Crews tighten the track belt of a mud-going robot by moving its recoil spring along. This part does the moving and passes the spring's force to the frame.

Datum: the front face of the spring's end plate with the belt slack; distances run forward from it.
- End plate: 12 mm thick, with a 28.5 mm hole to be centred on.
- Frame block: M36 × 2 thread from 4 to 24 mm. A 14 mm lock nut sits against its front.
- An M20 rod passes through freely. Its nut, 30 mm across flats, rests on the part's front end and holds the spring compressed.
- Adjustment: 25 mm toward the spring.
- Access: only through a side window, from 30 to 182 mm.
- Force: 6.8 kN from the rod's nut, and up to 13 kN while that nut is wound up to draw the belt's idler wheel back for a change of belt; 13 kN from the end plate.
- Wet and muddy. Yearly need: 120.

Adjustment under load calls for a screw, and the rod has to run through it, so this is a threaded tube. It is turned from 304 so that the thread does not rust fast between adjustments.

The M36 × 2 thread is 61 mm long. After all 25 mm of adjustment it still fills the block and reaches 12 mm into the lock nut. The 21 mm bore clears the rod. A pilot, 28 mm in diameter and 8 mm long, centres the end plate, which bears on the shoulder around it: 13,000 N on 380 mm² is 34 MPa.

At the front, a plain neck of 32 mm has eight 6 mm holes for a pin spanner, so one is always within reach. The neck lies 61 to 75 mm from the datum when slack and 36 to 50 when fully tightened, in the window both times. Through the holes, the neck still has about 190 mm² for the nut's 6.8 kN, or 35 MPa. At a change of belt the nut's 13 kN makes that 68 MPa, about a third of what 304 yields at.

The part in CadQuery (millimetres):

```python
"""Tension sleeve. z runs from its front end toward the spring; the brief's datum lies at z = 75 with the belt slack."""

import math
import cadquery as cq

SLEEVE_THREAD = (36, 2)
SLEEVE_L = 75
SLEEVE_NECK = (32, 14)
SLEEVE_PILOT = (28, 8)
ROD_HOLE = 21


def make_tension_sleeve():
    d, (neck, neck_l), (pilot, pilot_l) = SLEEVE_THREAD[0], SLEEVE_NECK, SLEEVE_PILOT
    end = SLEEVE_L + pilot_l
    sleeve = (
        cq.Workplane("XZ")
        .polyline([
            (ROD_HOLE / 2, 0),
            (neck / 2 - 0.5, 0),
            (neck / 2, 0.5),
            (neck / 2, neck_l),
            (d / 2 - 1.5, neck_l),
            (d / 2, neck_l + 1.5),
            (d / 2, SLEEVE_L),
            (pilot / 2, SLEEVE_L),
            (pilot / 2, end - 1),
            (pilot / 2 - 1, end),
            (ROD_HOLE / 2, end),
        ])
        .close()
        .revolve(360, (0, 0), (0, 1))
    )
    # for a pin spanner: each drill crosses the neck from side to side
    for a in range(20, 180, 45):
        along = (math.cos(math.radians(a)), math.sin(math.radians(a)), 0)
        drill = cq.Workplane(cq.Plane((0, 0, neck_l / 2), (0, 0, 1), along)).circle(6 / 2).extrude(neck, both=True)
        sleeve = sleeve.cut(drill)
    return sleeve


result = make_tension_sleeve()
```
